Each of four soft mounts under a robotic mower's shell must hang from the shell and yet slide sideways. This part holds one mount up. Datum: post axis, x forward; z = 0 is the face of two screw bosses on the shell, at y = ±21 mm.

- Mount flange: x = -13.5 to 19.5, y = ±12.5, z = -0.2 to -2.7 mm. Shell ribs rest on its top.
- Mount body below the flange: about 27.7 x 19.7 mm, also centred at x = 3.
- The post slides fore and aft in the mount, from x = -1 to 7 mm: a bump pushes the shell back by up to 7 mm.
- The mount slides 3 mm to each side and stops there. Fore and aft it should have no more than 0.2 mm at each end.
- Free height below the bosses: 10 mm.
- Load: 45 N downward on the flange, a quarter of an 18 kg machine lifted by its shell.
- Damp, some grass dust.
- 40,000 a year.

The mount needs support in height, a close fit along x and freedom along y. Two ledges, one in front and one behind, do all three: the flange rests on them and slides along them.

Each ledge reaches 2.4 mm under the flange and is 1.5 mm thick. The post may stand up to 4 mm off the flange's middle, so one ledge can take 29 of the 45 N. At its edge, 2.5 mm from the pocket's wall, it then sees 29 x 2.5 / (25 x 1.5² / 6) = 8 MPa. PA6-GF30 is far stronger than that, and stiff enough not to let the flange slip out.

The pocket is 2.8 mm deep, which leaves the flange 0.1 mm of play under the shell's ribs, so the screws never pinch it. It has 0.15 mm at each end. Along y it is 31 mm long, so the flange stops after 3 mm, before the mount's body meets the window.

The plate is 38 x 51 x 4.3 mm with two 3.2 mm screw holes, and a nib on its rear bar stands 10 mm above it. It is injection moulded, and everything draws straight up and down, so the tool needs no slides.

The nib keeps the plate from lying flat when it is back to front. The holes are at x = 0, like the shell's bosses, but the pocket is centred at x = 3. Without the nib a reversed plate would fit: the mount would then sit 6 mm too far back, and the shell could give only about 1 mm in a bump instead of 7.

The shell's two fore-and-aft ribs, at y = ±5 mm, run from x = -10 to 16 mm. The right way round, the nib stands 3.7 mm behind one of them, and the shell's skin is more than 15 mm above the bosses' face there. Back to front, it lands on the front end of the other, at x = 15, and holds that end of the plate 10 mm off. The plate then tips until the flange meets the ribs' rear ends, 25 mm further back, and stands about 22° askew, which is plain to see.

The nib doesn't keep the screws out. At the bosses the tipped plate is only about 10 x 10 / 25 = 4 mm off, and the 13 mm screws stand 13 - 4.3 = 8.7 mm out of it, so they can catch, though crookedly. Driven hard, they could break the nib. A plate that doesn't lie flat on both bosses must be turned round, never pulled down with its screws.

The model, in CadQuery:

```python
"""Clamp ring. Holds a rubber mount to the shell, and lets it slide sideways.

The face of the screw bosses, z = 0 in the brief, is z = 29.2 here."""

from math import radians, tan
import cadquery as cq

BUMP = (-7, 1)
SIDE = (-3, 3)
SOCKET_Z, CLAMP_SCREW_Y, CLAMP_T = 29, 21, 4.3      # top of the mount's flange, y of the screws, thickness of the plate
NIB_Y, NIB_H = 5, 10                                # meets a rib of the shell if the plate is back to front, which then can't lie flat
HEAD_Z = 26.5
MOUNT_HALF = 9.6
MOUNT_FLANGE = 12.5


def oblong(x0, x1, y0, y1, r, grow=0):
    """A rounded rectangle, grown all round by grow."""
    return (
        cq.Sketch()
        .push([((x0 + x1) / 2, (y0 + y1) / 2)])
        .rect(x1 - x0 + 2 * grow, y1 - y0 + 2 * grow)
        .reset()
        .vertices()
        .fillet(r + grow)
    )


def drafted(corners, root, tip, draft=1):
    """A boss that has this outline at its tip and widens to its root."""
    grow = abs(tip - root) * tan(radians(draft))
    return (
        cq.Workplane("XY")
        .placeSketch(
            oblong(*corners, grow=grow).moved(cq.Location(cq.Vector(0, 0, root))),
            oblong(*corners).moved(cq.Location(cq.Vector(0, 0, tip))),
        )
        .loft(ruled=True)
    )


def room(half, r):
    return oblong(-BUMP[1] - half, half - BUMP[0], SIDE[0] - half + 0.15, SIDE[1] + half - 0.15, r)


top = SOCKET_Z + 0.2
bottom = top - CLAMP_T

plate = drafted(
    (-BUMP[1] - MOUNT_FLANGE - 2.6, MOUNT_FLANGE + 2.6 - BUMP[0], -CLAMP_SCREW_Y - 4.5, CLAMP_SCREW_Y + 4.5, 8),
    top, bottom,
)
flange_pocket = (
    cq.Workplane("XY", origin=(0, 0, HEAD_Z - 0.1))
    .placeSketch(room(MOUNT_FLANGE + 0.15, 0.6))
    .extrude(top + 1 - (HEAD_Z - 0.1))
)
opening = (
    cq.Workplane("XY", origin=(0, 0, bottom - 1))
    .placeSketch(room(MOUNT_HALF + 0.5, 5))
    .extrude(CLAMP_T + 1)
)
screw_holes = (
    cq.Workplane("XY", origin=(0, 0, bottom - 1))
    .pushPoints([(0, -CLAMP_SCREW_Y), (0, CLAMP_SCREW_Y)])
    .circle(3.2 / 2)
    .extrude(CLAMP_T + 2)
)
nib = drafted(
    (-BUMP[1] - MOUNT_FLANGE - 2.4, -BUMP[1] - MOUNT_FLANGE - 0.4, NIB_Y - 3, NIB_Y + 3, 0.5),
    top - 1, top + NIB_H,
)

result = plate.cut(flange_pocket).cut(opening).cut(screw_holes).union(nib)
```
